Design the soft running surface for the rollers of a mecanum wheel.

- Ten rollers stand evenly round the wheel, with their axes at 45 degrees to the wheel's and 30.5 mm from it. Together they should roll like a wheel of 37 mm radius, within 0.3 mm.
- Each has a polypropylene core, 23.8 mm long, 9.2 mm across the middle and 8.8 mm at the ends. Its last millimetre at each end must stay bare.
- The room round a roller is 13.9 mm across at the middle, 12.3 mm at 10.5 mm from the middle, and 9.4 mm at 12.1 mm.
- It must grip smooth school floors without marking them, and stay on its core under 3.3 N.
- No glue: bench staff can't spare the time for 800,000 a year.

Glue is ruled out, so the tread is moulded straight over the core. A TPE that bonds to polypropylene grips the floor and holds without a further step; the core's barrel shape also keys it.

The middle diameter follows from the wheel: 2 x (37 - 30.5) = 13 mm. Because the roller lies at 45 degrees, its ends are further from the wheel's axis, so they must be thinner. An arc down to 11.5 mm at the ends of a 21 mm length does this. Midway between two rollers the ends still reach about 36.9 mm, a dip of some 0.1 mm.

At 21 mm long, the tread leaves 1.4 mm of core bare at each end and keeps 0.4 mm from the room's wall there. It is 1.9 mm thick in the middle and 1.3 mm at the ends, whose edges are rounded by 0.5 mm. The mould parts round the middle, where a fine line 0.1 mm deep runs round the tread.

CAD program (FreeCAD, mm):

```python
"""Roller tread."""

import FreeCAD as App
import Part
from FreeCAD import Vector

ROLLER_D, TREAD_END_D, TREAD_L = 13, 11.5, 21
CORE_D, CORE_END_D, CORE_L = 9.2, 8.8, 23.8
TREAD_SEAM = (0.3, 0.1)  # width and depth of the line round a tread's middle


def turned(outline):
    """A solid of revolution through the points (radius, height)."""
    points = [Vector(r, 0, z) for r, z in outline]
    face = Part.Face(Part.makePolygon(points + points[:1]))
    return face.revolve(Vector(0, 0, 0), Vector(0, 0, 1), 360)


def barrel(middle_d, end_d, length):
    bottom = Vector(end_d / 2, 0, -length / 2)
    top = Vector(end_d / 2, 0, length / 2)
    side = Part.Arc(bottom, Vector(middle_d / 2, 0, 0), top).toShape()
    rest = Part.makePolygon([top, Vector(0, 0, length / 2), Vector(0, 0, -length / 2), bottom])
    face = Part.Face(Part.Wire([side] + rest.Edges))
    return face.revolve(Vector(0, 0, 0), Vector(0, 0, 1), 360)


def core_body():
    return turned([(0, -CORE_L / 2), (CORE_END_D / 2, -CORE_L / 2), (CORE_D / 2, 0), (CORE_END_D / 2, CORE_L / 2), (0, CORE_L / 2)])


def tread_seam():
    (wide, deep), r = TREAD_SEAM, ROLLER_D / 2
    return turned([(r - deep, 0), (r + deep, -wide), (r + deep, wide)])


def make_roller_tread():
    tread = barrel(ROLLER_D, TREAD_END_D, TREAD_L)
    rims = [e for e in tread.Edges if isinstance(e.Curve, Part.Circle) and e.isClosed()]
    tread = tread.makeFillet(0.5, rims)
    return tread.cut(core_body()).cut(tread_seam())


result = make_roller_tread()
Part.show(result)
```
